Spray liquid has to get from under a drone's motor down to a level nozzle bar. This part leads it there and carries the bar.

Heights are from the bar's axis.
- The bar is 15 mm in outside diameter and passes straight across this part's lower end, with a 7 mm hole facing up.
- The upper end meets a threaded inlet piece at 155.5 mm. That piece is 16 mm across and has a spigot 13.8 wide and 1 long.
- A holder with a 16.2 mm bore slides on from above, over the inlet piece, and is glued to the outside from 105 mm upward.
- A bleed boss with a 4.9 mm spigot enters from the side at 82 mm, in line with the bar.
- Pressure up to 5 bar. About 0.2 kg hangs below, at 6 g in a hard landing.
- Farm chemicals inside and out, including salty fertilisers.
- No leaks. 1,200 a year.

Salty fertiliser rules out bare aluminium and asks for 316 stainless. It also welds well, and welding makes leak-free joints to the bar, the inlet piece and the bleed boss without seals.

The holder and the inlet piece point to stock 16 by 1 mm tube. The loads hardly matter: 5 bar gives 0.5 x 7 / 1 = 3.5 MPa in the wall, and the hanging mass pulls with 12 N. One millimetre is there for welding and handling.

The tube is sawn to length and its lower end milled to the bar's 15 mm curve, so the weld has no gap to bridge. Since the tube is 1 mm wider than the bar, its sides would hang past it; they end 2 mm above the bar's axis. The top is cut square at 155.5 mm and puts 50 mm of tube in the holder. The weld to the inlet piece is dressed flush, since the holder passes over it with 0.1 mm of play all round.

A 5 mm hole through one wall takes the bleed boss, 23 mm below the holder. Powder coat goes on after welding, with everything from 105 mm upward masked: a coat 0.06 to 0.1 mm thick would take up the holder's play, and the glue needs bare steel.

CAD program (build123d, mm):

```python
"""Drop tube. Up from the crossbar's axis, which is x."""

from build123d import *

DOWN = (Align.CENTER, Align.CENTER, Align.MAX)
CUT = Mode.SUBTRACT
FIN_Z = -34
BOOM_Z = -202
BOOM_D = 16
BOOM_WALL = 1
CROSSBAR_D = 15
SOCKET_LIP = (13.5, 1.5)
SPUD_L = 11
BLEED_Z = -120
BLEED_BOSS = (7.5, 2.5)
BLEED_HOLE = 5
COPE_Z = 2
SPUD_Z = -SOCKET_LIP[1] - SPUD_L
DROP_L = FIN_Z + SPUD_Z - BOOM_Z
BLEED_SEAT = Pos(BOOM_D / 2 + BLEED_BOSS[1], 0, BLEED_Z - BOOM_Z) * Rot(0, 90, 0)

with BuildPart() as tube:
    with BuildSketch(Plane.XY.offset(COPE_Z)):
        Circle(BOOM_D / 2)
        Circle(BOOM_D / 2 - BOOM_WALL, mode=CUT)
    extrude(amount=DROP_L - COPE_Z)
    Cylinder(CROSSBAR_D / 2, 2 * BOOM_D, rotation=(0, 90, 0), mode=CUT)
    with Locations(BLEED_SEAT):
        Cylinder(BLEED_HOLE / 2, BOOM_D / 2, align=DOWN, mode=CUT)

result = tube.part
```
